- Fixed housing of a robot joint's output bearing; it also joins the gear to the arm. 200 a year.
- Datum: z = 0 at the seat in the arm, z toward the output.
- Arm: recess of 99 mm; sixteen M3 threads on a 92.5 mm circle, in pairs 5.6° either side of 22.5° + 45°k; one 3 mm dowel on that circle at 0°.
- Gear's fixed ring against z = 0: spigot 67 mm, 1.5 mm high; eight M4 screws on a 75 mm circle at 22.5° + 45°k. Its 63.5 mm cup reaches to z = 21.8.
- Crossed roller bearing 50 x 80 x 13 from z = 25 to 38, held by an M82 x 1 ring nut up to z = 44.
- From z = 10 another link turns round it, bore 92 mm, then 90 mm from z = 14. A disc turns above z = 45.
- Torque 167 N m peak, tilting moment 98 N m. Greased inside.

Gear and bearing must share one axis, so the 67 mm pilot, the 80 mm bearing seat, the thread and the outer pilot are turned in one chucking from 6061-T6. The bore stays at 67 mm up to z = 25, which clears the cup and leaves a 6.5 mm shoulder under the bearing.

The body is 86.4 mm outside. That leaves 1.8 mm to the turning link and about 2 mm of wall at the thread's relief. It ends at z = 44, 1 mm below the disc.

A 6 mm flange takes the sixteen M3 screws. At peak torque each must hold 167 / (16 × 0.04625) = 226 N by friction. The eight M4 screws need 557 N each, or 3.7 kN of clamping at a friction of 0.15, so their threads are 10 mm deep. They end well below the bearing shoulder. The dowel's hole fixes the angle. Anodising is masked at the fits.

The part in FreeCAD (millimetres):

```python
"""Bearing housing 25."""

import math
import FreeCAD as App
import Part
from FreeCAD import Vector

PITCH = {2: 0.4, 2.5: 0.45, 3: 0.5, 4: 0.7, 5: 0.8, 6: 1, 8: 1.25, 10: 1.5, 12: 1.75}
CLEAR = {2.5: 2.9, 3: 3.4, 4: 4.5, 5: 5.5, 6: 6.6, 8: 9, 10: 11}  # ISO 273 medium
PILOT_PLAY = 0.03
LEAD = 0.5  # lead-in chamfers
FLANGE_T = 6
NUT_T = 6
RELIEF_W = 2
SMALL_PIN = (3, 10)  # dowels


class Drive:
    def __init__(self, size, screws, spline, roller, seal, housing):
        self.size = size  # of the strain wave gear
        self.screws = screws  # in each bolt ring of circular spline, flexspline, output hub and torque sensor
        self.spline = spline  # circular spline: diameter, width, bolt circle, screw, pilot
        self.roller = roller  # crossed roller bearing: bore, diameter, width, z
        self.seal = seal  # output seal: bore, diameter
        self.housing = housing  # diameter, flange diameter, flange's bolt circle, number of its screws

    @property
    def nut_z(self):
        return self.roller[3] + self.roller[2]


SIZE_25 = Drive(25, 8, spline=(85, 10, 75, 4, 67), roller=(50, 80, 13, 25), seal=(56, 68), housing=(86.4, 99, 92.5, 16))


def polar(r, angle, z=0):
    return Vector(r * math.cos(math.radians(angle)), r * math.sin(math.radians(angle)), z)


def ring_of(pcd, count, z=0, start=None):
    """Points of a bolt ring; the first lies half a step from x unless start is given."""
    return [polar(pcd / 2, (180 / count if start is None else start) + k * 360 / count, z) for k in range(count)]


def half_section(*points):
    """The section of a round piece through corners (diameter, z) or (diameter, z, chamfer), to revolve about z."""
    at, outline = [Vector(p[0] / 2, 0, p[1]) for p in points], []
    for k, p in enumerate(points):
        if len(p) > 2:
            for q in (at[k - 1], at[(k + 1) % len(at)]):
                outline.append(at[k] + (q - at[k]).normalize() * p[2])
        else:
            outline.append(at[k])
    return Part.Face(Part.makePolygon(outline + outline[:1]))


def drilled(shape, r, depth, points, way):
    """The shape with a hole from each point along way."""
    return shape.cut([Part.makeCylinder(r, depth, p, way) for p in points])


def tapped(shape, m, depth, points, way, spare=3):
    """Blind tapped holes at the points, drilled so many pitches deeper."""
    shape = drilled(shape, m / 2, depth, points, way)
    return drilled(shape, (m - PITCH[m]) / 2, depth + spare * PITCH[m], points, way)


def mount_ring(s, z):
    """The screws that hold a drive in its link. They stand an eighth of a step beside the gear's screws, on one side or on both."""
    pcd, count = s.housing[2:]
    return [p for side in (1, -1)[:count // s.screws] for p in ring_of(pcd, s.screws, z, (180 + side * 45) / s.screws)]


def seat_pins(s, z=0):
    return [polar(s.housing[2] / 2, 0, z)]


s = SIZE_25
UP, DOWN = Vector(0, 0, 1), Vector(0, 0, -1)

d, flange, _, _ = s.housing
_, od, _, seat = s.roller
pilot, top, thread, room = s.spline[4], s.nut_z + NUT_T, od + 2, max(s.spline[4], s.seal[1] - 1)
shoulder = [(room, seat), (room, seat - 6), (pilot, seat - 6 - (room - pilot) / 2)] if room > pilot else [(pilot, seat)]

section = half_section((pilot, 0, LEAD), (flange - PILOT_PLAY, 0, LEAD), (flange - PILOT_PLAY, FLANGE_T, LEAD), (d, FLANGE_T), (d, top, LEAD), (thread, top), (thread, s.nut_z + 1.5),
                       (thread + 0.4, s.nut_z + 1.5), (thread + 0.4, s.nut_z + 1.5 - RELIEF_W), (od, s.nut_z + 1.5 - RELIEF_W), (od, seat), *shoulder)
housing = section.revolve(Vector(0, 0, 0), UP, 360)
housing = drilled(housing, CLEAR[3] / 2, FLANGE_T, mount_ring(s, FLANGE_T), DOWN)
housing = drilled(housing, SMALL_PIN[0] / 2, FLANGE_T, seat_pins(s, FLANGE_T), DOWN)
housing = tapped(housing, s.spline[3], 10, ring_of(s.spline[2], s.screws), UP)

result = housing
Part.show(result)
```
